- Clamps the outer rings of a ball screw's bearing pair into its housing; without it the screw can pull the pair out.
- Datum: the screw's axis.
- Bearings: outer rings 28 mm outside and 23 inside; inner rings, which turn, 17.1 mm outside. The outer ring stands 0.2 to 0.7 mm out of the housing.
- Housing face: 39 mm wide, from 19.5 mm below the axis to 22 mm above it, with M3 threads at ±13, ±13.
- A rubber buffer, 28 mm outside and 20 inside, is bonded to the free face and is hit by the carriage.
- Axial force up to 2,150 N, either way.
- Yearly need: 600.

Only the outer ring may be touched. A 20 mm bore does that: it covers the ring from 23 mm outward and clears the turning inner ring by about 1.4 mm all round. It also matches the buffer's bore.

The plate spans a gap of up to 0.7 mm between ring and housing, so it is loaded in bending and must keep its clamp force. I take 4 mm mild steel, laser cut to a 38 mm square and blackened. 

Four M3 screws share 2,150 N at about 540 N each. They are countersunk so that nothing stands up where the carriage arrives. Their heads begin 15 mm from the axis, just outside the buffer's 14 mm radius, so the buffer is bonded to a whole face. The countersinks are drilled after cutting.

CAD program (build123d, mm):

```python
"""Bearing retainer."""

from build123d import *

CLEAR = {2: 2.4, 3: 3.4, 4: 4.5, 5: 5.5, 6: 6.6}
SINK_HEAD = 2.24  # ISO 10642 head, in diameters
RETAINER_W, RETAINER_T, RETAINER_R, RETAINER_SCREW = 38, 4, 3, 13
BUFFER_BORE = 20
UP = (0, 0, 1)
RIGHT = (1, 0, 0)
BACK = (0, 1, 0)
BELOW = (Align.CENTER, Align.CENTER, Align.MAX)
CUT = Mode.SUBTRACT


def at(point, axis=UP):
    """A place whose z points along axis."""
    return Location(Plane(origin=point, x_dir=BACK if axis[0] else RIGHT, z_dir=axis))


def about(width, middle=0):
    return middle - width / 2, middle + width / 2


def corners(half):
    return [(i * half, j * half) for i in (-1, 1) for j in (-1, 1)]


def plate(xs, ys, zs, r=0, taper=0, mode=Mode.ADD):
    """A rectangle extruded upward, with round corners or draft."""
    with BuildSketch(Plane.XY.offset(zs[0])) as outline:
        with Locations((sum(xs) / 2, sum(ys) / 2)):
            Rectangle(abs(xs[1] - xs[0]), abs(ys[1] - ys[0]))
        if r:
            fillet(outline.vertices(), r)
    extrude(outline.sketch, amount=zs[1] - zs[0], taper=taper, mode=mode)


def holes(points, face, d, depth, lead_in=0):
    """Holes into a face that looks along face."""
    with Locations(*[at(p, face) for p in points]):
        Cylinder(d / 2, depth, align=BELOW, mode=CUT)
        if lead_in:
            Cone(d / 2, d / 2 + lead_in, lead_in, align=BELOW, mode=CUT)


def countersunk(points, face, size, thickness):
    holes(points, face, CLEAR[size], thickness, (SINK_HEAD * size - CLEAR[size]) / 2)


with BuildPart() as part:
    plate(about(RETAINER_W), about(RETAINER_W), (0, RETAINER_T), RETAINER_R)
    Hole(BUFFER_BORE / 2)
    countersunk([(x, y, RETAINER_T) for x, y in corners(RETAINER_SCREW)], UP, 3, RETAINER_T)

result = part.part
```
